A tension spring pulls two robot rods together, and at each end it needs a link that straddles the rod.

Datum is the axis through two rollers, one on each side of the rod. Their grooves are centred at x = ±13.5, 2.65 wide with a 6.94 root. The rod end between them is up to 22 in diameter, and its axis crosses the rollers' axis. The spring's eye, of 2.2 mm wire and 10.6 inside, has to hang 24 mm from the datum, measured to the centre of whatever it hooks on, and must centre itself.

The pull is 140 N, constant, while the link swings with every pick. It must hook on without tools or loose parts, and it gets washed daily. 720 a year.

One bent wire does the whole job: a V with a hook at each end, and nothing to lose. It is 2.5 mm stainless spring wire, bent and tumbled.

Each hook goes half way round its roller at 4.75 radius to the wire's centre, then runs on 5 mm straight. The legs stand at x = ±13.5, so their insides pass the rod end's 11 mm radius with 1.25 to spare. They run 10 mm out before they start to turn in at 45°.

The point is bent to 4.5 radius, narrow enough for the spring's eye to settle in the middle, and lies 24 mm from the rollers' axis.

Ignoring any help from the groove walls, the point bends under 70 N × 13.5 mm = 945 N mm. Over a section modulus of 1.53 mm³ that is about 620 MPa. Soft wire would fold shut and draw the legs in; spring-hard wire holds it.

The part in build123d (millimetres):

```python
"""Stirrup. About the rollers' axis x; its point looks along -y."""

import math
from build123d import *

Y = Vector(0, 1, 0)


def level(points, z):
    return [(x, y, z) for x, y in points]


ROLLER_FLAT = 9.5
ROLLER_GROOVE_Z = 4
WIRE_D, HOOK_R, HOOK_TAIL, STIRRUP_LEG, STIRRUP_ANGLE, STIRRUP_BEND_R = 2.5, 4.75, 5, 12, 45, 4.5
STIRRUP_X = ROLLER_FLAT + ROLLER_GROOVE_Z
STIRRUP_TIP = STIRRUP_LEG + STIRRUP_X / math.tan(math.radians(STIRRUP_ANGLE))

with BuildPart() as stirrup:
    with BuildLine() as wire:
        FilletPolyline(*level([(STIRRUP_X, 0), (STIRRUP_X, -STIRRUP_LEG), (0, -STIRRUP_TIP), (-STIRRUP_X, -STIRRUP_LEG), (-STIRRUP_X, 0)], -HOOK_R), radius=STIRRUP_BEND_R)
        for x in (-STIRRUP_X, STIRRUP_X):
            ThreePointArc((x, 0, -HOOK_R), (x, HOOK_R, 0), (x, 0, HOOK_R))
            Line((x, 0, HOOK_R), (x, -HOOK_TAIL, HOOK_R))
    with BuildSketch(Plane((STIRRUP_X, -HOOK_TAIL, HOOK_R), z_dir=Y)):
        Circle(WIRE_D / 2)
    sweep(path=wire.wire())

result = stirrup.part
```
